A motorcycle's aluminium footpeg needs its open outer end closed by something smooth that can scrape the track and be replaced cheaply. The peg's end face is the datum: it is 21 mm across, with a central hole reamed to 9 H7, 21 mm deep, and a mouth opened to 10 mm. The piece must stay in through vibration, rain and storage at -20 °C, and 600 a year are wanted.

Acetal suits a part that scrapes: it slides, takes no water to speak of and turns cleanly from bar. At 600 a year that needs no mould.

The dome is 21 mm across, flush with the peg, and 8 mm high. It has no edge to catch and no tool fitting, because the cap is simply pressed in; a worn one is drilled and drawn out with a screw.

The stem is 9.09 mm across, 0.09 mm over the seat. Acetal shrinks more than aluminium: over 40 degrees of cooling the difference on 9 mm is about 0.03 mm, so some 0.06 mm of grip remains in frost. At 20 mm long the stem is more than two diameters, which keeps the cap straight, and it stops 1 mm short of the seat's end. A 1.5 mm lead-in at 20 degrees starts it in the hole.

CAD program (CadQuery, mm):

```python
"""Peg cap."""

from math import asin, cos, radians, sin, tan
import cadquery as cq

CAP_D, CAP_H = 21, 8
CAP_SEAT_D = 9
CAP_STEM_L, CAP_GRIP, CAP_LEAD_L = 20, 0.09, 1.5  # the stem is pressed in, and stays tight in frost


def cap_stem_profile():
    """From its tip: a lead-in of 20 degrees, then the press fit."""
    r = (CAP_SEAT_D + CAP_GRIP) / 2
    return [(r - CAP_LEAD_L * tan(radians(20)), -CAP_STEM_L), (r, CAP_LEAD_L - CAP_STEM_L), (r, 0)]


# The dome is level at its top and meets the rim at z = 0
dome_r = ((CAP_D / 2) ** 2 + CAP_H**2) / (2 * CAP_H)
half_angle = asin(CAP_D / 2 / dome_r) / 2
dome_mid = (dome_r * sin(half_angle), CAP_H - dome_r * (1 - cos(half_angle)))

result = (
    cq.Workplane("XZ")
    .polyline([(0, CAP_H), (0, -CAP_STEM_L), *cap_stem_profile(), (CAP_D / 2, 0)])
    .threePointArc(dome_mid, (0, CAP_H))
    .close()
    .revolve(360, (0, 0, 0), (0, 1, 0))
)
```
